An ultrasonic atomiser hangs under the lid of a mist chamber on two of these, 186 mm apart. We build 200 chambers a year, so 400 pieces.

The module weighs 1.1 kg and has M6 threads in its top, 12 deep. From its top face to the lid's underside is 87.7 mm, and this sets how deep the discs lie, so both pieces must agree. The lid and its stiffening plate are 4.9 thick together, and an M5 × 12 button-head screw comes down through them at each place. The lowest 30 mm stand in dilute hydrogen peroxide all the time, and the rest in its mist. The robot brakes and crosses sills, so the joints get shaken. Fitters must be able to hold the piece with a spanner.

Constant contact with peroxide rules out brass and plain steel, so this is 316 stainless, passivated after turning.

Hexagon bar, 9.525 across flats, gives the spanner its grip without any milling. The load is trivial: each post carries about 5.4 N.

The body is 87.7 long between its faces, and those faces set the depth of the discs. Below is an M6 stud 10 long, which stays 2 clear of the bottom of the module's thread. A relief 4.6 across and 2 wide at its root lets the shoulder seat flat on the module.

Above is a blind M5 thread 12.5 deep. The screw passes 4.9 of lid and plate, so 7.1 of it engages, well short of the bottom. A stud below and a thread above also mean that the post goes on the module first, and the lid is then screwed down to it from outside.

The model, in FreeCAD:

```python
"""Atomiser post."""

import math

import FreeCAD as App
import Part
from FreeCAD import Vector

DECK_T = 3.42
PITCH = {3: 0.5, 4: 0.7, 5: 0.8, 6: 1, 8: 1.25}
UPPER_Z = 298
UPPER_TOP = UPPER_Z + DECK_T
STUDS = {6: (10, 4.6, 2), 8: (14, 6, 2.5)}  # length, relief's diameter and width
SPACER_D = 9.525
ROTO_WALL = 4
CHAMBER_H = 120
MODULE_SIZE = (70, 200, 32)
MODULE_Z = UPPER_TOP + ROTO_WALL + 3
GASKET_FITTED = 6.7
HOOD_Z = UPPER_TOP + CHAMBER_H + GASKET_FITTED

ATOMISER_POST = (HOOD_Z - MODULE_Z - MODULE_SIZE[2], 6, 5)


def tap_depths(m):
    """Depths of a blind thread and of its core hole."""
    return 2.5 * m, 2.5 * m + 3 * PITCH[m]


def tapped_hole(m):
    """The room of a blind tapped hole that goes down from z = 0."""
    thread, core = tap_depths(m)
    r = round(m - PITCH[m] + 0.01, 1) / 2
    room = Part.makeCylinder(m / 2, thread, Vector(0, 0, -thread))
    drill = Part.makeCylinder(r, core - thread, Vector(0, 0, -core))
    tip = Part.makeCone(0, r, 0.6 * r, Vector(0, 0, -core - 0.6 * r))
    return room.fuse(drill).fuse(tip)


sizes = ATOMISER_POST
across = SPACER_D

length, lower, upper = sizes
corner_r = across / 2 / math.cos(math.radians(30))
corners = [
    Vector(corner_r * math.cos(math.radians(60 * i)), corner_r * math.sin(math.radians(60 * i)), 0)
    for i in range(6)
]
hexagon = Part.Face(Part.makePolygon(corners + corners[:1]))
part = hexagon.extrude(Vector(0, 0, length))
part = part.cut(tapped_hole(upper).translated(Vector(0, 0, length)))

stud_l, d, w = STUDS[lower]
relief = Part.makeCylinder(d / 2, w, Vector(0, 0, -w))
stud = Part.makeCylinder(lower / 2, stud_l - 1 - w, Vector(0, 0, 1 - stud_l))
stud_end = Part.makeCone(lower / 2 - 1, lower / 2, 1, Vector(0, 0, -stud_l))
part = part.fuse(relief).fuse(stud).fuse(stud_end)

result = part.removeSplitter()
Part.show(result)
```
